This shaft takes the drive of a pool cleaner from its gearbox out through the frame's wall to a pinion, which drives the right wheel.

All positions are measured outward from the mouth of the gearbox's socket:
- Socket: hexagon, 6.2 mm across flats for 13 mm; beyond that it narrows.
- Frame wall: inner face at 13 mm, with an 8 mm hole.
- Pinion: from 16 to 38.7 mm, hexagon bore of 6.2 mm. Its sleeve runs in the frame. It must not creep outward by more than 1 mm.
- The wheel's inside ribs begin at 55.7 mm.

The shaft goes in from outside and must then stay put both ways. Torque is 0.13 N m when all the grip is on one wheel, and 2.6 N m if that wheel jams on the strongest pump. It runs wet in chlorinated water, with no seal. Yearly need: 100,000.

Both neighbours have hexagon bores, so drawn hexagon bar of 6 mm needs no further driving feature. Stainless 316 is for the chlorinated water. A bar lathe cuts it to length, grooves it and chamfers both ends.

At 53.7 mm long, it enters the socket by 12 mm and ends 1 mm before the socket narrows. The outer end stands 3 mm beyond the pinion, enough for a groove and its shoulder.

Two grooves, 5 mm in diameter and 0.8 mm wide, take standard clips. The outer clip stops the pinion with 0.2 mm of play. The inner one sits just inside the frame's wall and can't pass its 8 mm hole, so shaft and pinion stay in place together.

The inner groove lies in the torque's path and is the weakest section: 16 × 2600 / (π × 5³) = 106 MPa in shear with the wheel jammed, which drawn 316 bar stands. The chamfers guide the shaft into the socket, which can hardly be seen during assembly.

The part in CadQuery (millimetres):

```python
"""Right cross shaft."""

import math
import cadquery as cq

WALL = 2.4
GAP = 0.3  # between shells
BASE_W = 98.5
DISC_X, DISC_W = 111.5, 8
CROSS_HEX = 6
CROSS_END_X = 122.5
CROSS_END_R = 2.6
SHAFT_CLIP_GROOVE = 5
SHAFT_CLIP_T = 0.7
SMALL_W = 6
IDLER_W = 14.5
END_PLAY = 0.2
STAGE = 5.7  # from one timer gear to the next
OUTPUT_SOCKET = 13
CHAMBER_X = 21
PLATE_GAP = 0.7
ROCKER_T = 3
CHEEK_T = 2
CAM_W = 5
WELL_X = BASE_W - WALL - GAP  # the outside of the frame at the rim
AXLE_X = WELL_X - WALL - 0.6  # the inner end of the axle's seat
HUB_X = DISC_X + DISC_W
SHAFT_CLIP_X = [AXLE_X, HUB_X + END_PLAY]
PARTITION_X = CHAMBER_X + WALL
INNER_PLATE_X = PARTITION_X + PLATE_GAP
CHEEK_X = INNER_PLATE_X + WALL + END_PLAY
IDLER_X = CHEEK_X + CHEEK_T + END_PLAY
ROCKER_X = IDLER_X + IDLER_W + END_PLAY
TRIP_X = ROCKER_X + ROCKER_T + END_PLAY + CAM_W / 2  # its middle
TIMER_X = [TRIP_X + CAM_W / 2 + END_PLAY + k * STAGE for k in range(4)]  # the inner faces of the four pinions
OUTER_PLATE_X = TIMER_X[3] + SMALL_W + END_PLAY
GEAR_ROOM_X = OUTER_PLATE_X + WALL + PLATE_GAP
OUTPUT_ENDS = [CHAMBER_X - WALL - OUTPUT_SOCKET, GEAR_ROOM_X + WALL]  # the mouths of their hexagon sockets
CROSS_L = [CROSS_END_X + OUTPUT_ENDS[0] + OUTPUT_SOCKET - 1, CROSS_END_X - OUTPUT_ENDS[1] + OUTPUT_SOCKET - 1]


def turned(*points):
    """A solid of revolution about Z from its half section (r, z)."""
    return cq.Workplane("XZ").polyline(points).close().revolve(360, (0, 0), (0, 1))


def cross_shaft(length):
    """Hexagon bar, chamfered, with a groove for a clip on each side of the frame's wall; z = 0 is its outer end"""
    groove, outer = SHAFT_CLIP_GROOVE / 2, CROSS_HEX
    shaft = cq.Workplane("XY").polygon(6, CROSS_HEX / math.cos(math.pi / 6)).extrude(-length)
    for x in SHAFT_CLIP_X:
        z0, z1 = x - CROSS_END_X, x - CROSS_END_X + SHAFT_CLIP_T + 0.1
        shaft = shaft.cut(turned((groove, z0), (outer, z0), (outer, z1), (groove, z1)))
    for end, way in ((0, -1), (-length, 1)):
        shaft = shaft.cut(turned((CROSS_END_R, end), (outer, end), (outer, end + way * (outer - CROSS_END_R))))
    return shaft


result = cross_shaft(CROSS_L[1])
```
